Half of a small cable clamp, five a year. A flexible conduit, 16.6 mm across, lies in a printed saddle on a moving robot hand; your part closes over it and keeps it from sliding or twisting.

Origin on the conduit's axis, x away from the saddle. The saddle's face lies at x −0.5. It is 34 mm long across the conduit and 12 mm wide along it, with a half-round seat of 16.2 mm. Its pilot holes for two 2.9 × 19 mm tapping screws lie 12.5 mm either side of the axis; the heads are 5.5 mm across.

The conduit may be pulled with 50 N in any direction. The cap must come off with a screwdriver when a lead is changed. Sun and rain; a forearm passes nearby, so keep it within 20 mm of the axis in x.

The clamp should grip before it bottoms. I therefore start the cap at x 0.5, which leaves a 1 mm gap to the saddle, and give it the same 16.2 mm bore. The screws then squeeze the conduit and not just the two faces.

Over the conduit the cap is a half ring, 4.2 mm thick, so it stands 12.3 mm from the axis. Two flat cheeks, 5.5 mm thick, carry the screws and match the saddle's 34 × 12 mm outline. The holes are 3.4 mm. Around each head a 6.5 mm spot is cut into the ring's flank, because the ring would otherwise be in the way of the head and the driver. Nearly 3 mm of wall remains there.

A 50 N pull straight off the saddle puts only 25 N on each screw. A pull along the conduit asks for more, since only friction holds it: at a coefficient of 0.2 on both halves the screws must squeeze with 50 / (2 × 0.2) = 125 N, or 63 N each. That bends the wall beside the spots with about 17 MPa. PA12, printed from powder, bears over 40 MPa and needs no mould at five a year. Whether the conduit pushes back with 125 N before the 1 mm gap closes depends on its stiffness, so the first clamp must be tried with a 50 N pull along the conduit.

CAD program (build123d, mm):

```python
"""Stay cap."""

from build123d import *

CONDUIT_D = 16.6
STAY_CLAMP = (6, 34, 12)
STAY_SCREWS = 25
STAY_GRIP = 0.4
CLEAR = {2.5: 2.9, 3: 3.4, 4: 4.5, 5: 5.5, 6: 6.6, 8: 9}  # ISO 273
LOW = (Align.CENTER, Align.CENTER, Align.MIN)


def rod(at, along, d, length, mode=Mode.ADD):
    with Locations(Plane(at, z_dir=along).location):
        Cylinder(d / 2, length, align=LOW, mode=mode)


cheek, long, wide = STAY_CLAMP
with BuildPart() as cap:
    with BuildSketch():
        Circle(CONDUIT_D / 2 + 4)
        RectangleRounded(2 * cheek, long, 2)
        Circle((CONDUIT_D - STAY_GRIP) / 2, mode=Mode.SUBTRACT)
        split(bisect_by=Plane.YZ.offset(0.5))
    extrude(amount=wide / 2, both=True)
    for y in (-STAY_SCREWS / 2, STAY_SCREWS / 2):
        rod((0, y, 0), (1, 0, 0), CLEAR[3], cheek, Mode.SUBTRACT)
        rod((cheek, y, 0), (1, 0, 0), 6.5, cheek, Mode.SUBTRACT)

result = cap.part
```
